Two of these a rig, 120 a year, tie the ends of a drive belt to the underside of a carriage. Take y from the track's middle plane and z down from the carriage's underside. The belt is 25 mm wide and stands on edge, centred at z = 28, with its back at y = 33.35 and its teeth towards the middle. A toothed block, 64 long, 16 thick and 26 high, presses on the teeth; three M6 screws, 20 mm apart at y = 21.5, hold it from above. The carriage offers two M8 screws, 30 mm apart at y = 60, reaching 14 mm down. The belt pulls 600 N steadily and 1,500 N at peak. At the end of travel a 20 mm rubber buffer strikes the end face at y = 60, z = 28. A metal strip, 24 wide and 4 thick, must lie flush underneath with its outer edge at y = 74, on two countersunk M4 screws, 30 mm apart at y = 62; switches pass 4 mm below z = 52.

The belt's teeth must not climb out of the toothed block, so I give both a channel that can't spread. It is 18.3 mm wide: 2.2 mm of belt back, the 16 mm block and 0.1 mm of play. A solid wall backs the belt over its full width, and an 8 mm ledge backs the block. The 11 mm floor has the three M6 threads.

The wall is about 41 mm thick, because it also takes the M8 threads and meets the buffer with solid metal. At 1,500 N each M8 carries 750 N directly and 1,500 × 28 / 30 = 1,400 N from the offset, together about 1,590 N. The belt also pulls 28 mm below the joint, which takes up to 1,500 × 28 / 30 = 1,400 N off one screw's clamping. With 12 kN of preload and friction of 0.15 that screw would hold 10,600 × 0.15 = 1,590 N, with nothing to spare. So the M8s, of grade 8.8, are tightened to 15 kN, at about 24 N m, and hold at least 13,600 × 0.15 = 2,040 N each.

A rebate 4 mm deep underneath takes the strip, with two M4 threads. The section is constant along 64 mm, so 6061-T6 block is milled in two set-ups.

The model, in build123d:

```python
"""Belt anchor. Here z runs up, and the carriage's underside lies at z = 77. The belt's end and its grip, the toothed block, are pushed together into the channel between the wall and the ledge, so that the teeth can't lift out."""

from build123d import *

PITCH = {2.5: 0.45, 3: 0.5, 4: 0.7, 5: 0.8, 6: 1, 8: 1.25, 10: 1.5}
SEAT_PLAY = 0.1
RAIL_Z = 49
BLOCK_H = 28
CARRIAGE_Z = RAIL_Z + BLOCK_H
BELT_Z = 49
BELT_W = 25
BELT_BACK = 2.2
PULLEY_D = 62.3
ANCHOR_L, ANCHOR_Y, ANCHOR_IN, ANCHOR_OUT, ANCHOR_Z, ANCHOR_SCREW_X, ANCHOR_LEDGE_H = 64, 60, 9, 74, 25, 15, 8
GRIP_T, GRIP_H, GRIP_SCREW_Y, GRIP_SCREW_PITCH = 16, BELT_W + 1, 21.5, 20
BELT_OUT = PULLEY_D / 2 + BELT_BACK
FLAG_W, FLAG_T = 24, 4
UP, DOWN = (Align.CENTER, Align.CENTER, Align.MIN), (Align.CENTER, Align.CENTER, Align.MAX)
FLIP = Rot(180, 0, 0)


def row_of(count, pitch):
    return [(k - (count - 1) / 2) * pitch for k in range(count)]


def drilled(places, d, depth):
    with Locations(*places):
        Cylinder(d / 2, depth, align=DOWN, mode=Mode.SUBTRACT)


def tapped(places, d, depth, blind=True):
    """Threads below the places; a blind one is drilled two pitches deeper."""
    if blind:
        drilled(places, round(d - PITCH[d] + 0.01, 1) if d > 2.5 else d - PITCH[d], depth + 2 * PITCH[d])
    drilled(places, d, depth)


def at_height(places, z):
    """The same places, upright, at another height."""
    return [Pos(p.position.X, p.position.Y, z) for p in places]


GRIP_Z = BELT_Z - GRIP_H / 2
FLAG_Y = ANCHOR_OUT - FLAG_W / 2
FLAG_SCREWS = [Pos(x, FLAG_Y, ANCHOR_Z) * FLIP for x in (-ANCHOR_SCREW_X, ANCHOR_SCREW_X)]
GRIP_SCREWS = [Pos(x, GRIP_SCREW_Y, GRIP_Z + GRIP_H) for x in row_of(3, GRIP_SCREW_PITCH)]

ledge = PULLEY_D / 2 - GRIP_T - SEAT_PLAY
with BuildPart() as anchor:
    with BuildSketch(Plane.YZ):
        Polygon((ANCHOR_IN, ANCHOR_Z), (ANCHOR_OUT, ANCHOR_Z), (ANCHOR_OUT, CARRIAGE_Z), (BELT_OUT, CARRIAGE_Z), (BELT_OUT, GRIP_Z), (ledge, GRIP_Z),
                (ledge, GRIP_Z + ANCHOR_LEDGE_H), (ANCHOR_IN, GRIP_Z + ANCHOR_LEDGE_H), align=None)
    extrude(amount=ANCHOR_L / 2, both=True)
    tapped([Pos(x, ANCHOR_Y, CARRIAGE_Z) for x in (-ANCHOR_SCREW_X, ANCHOR_SCREW_X)], 8, 16)
    tapped(at_height(GRIP_SCREWS, GRIP_Z), 6, GRIP_Z - ANCHOR_Z, blind=False)
    with Locations((0, FLAG_Y, ANCHOR_Z)):             # the rebate for the metal strip, here called the flag
        Box(ANCHOR_L, FLAG_W + 1, FLAG_T, align=UP, mode=Mode.SUBTRACT)
    tapped([p * Pos(0, 0, -FLAG_T) for p in FLAG_SCREWS], 4, 10)

result = anchor.part
```
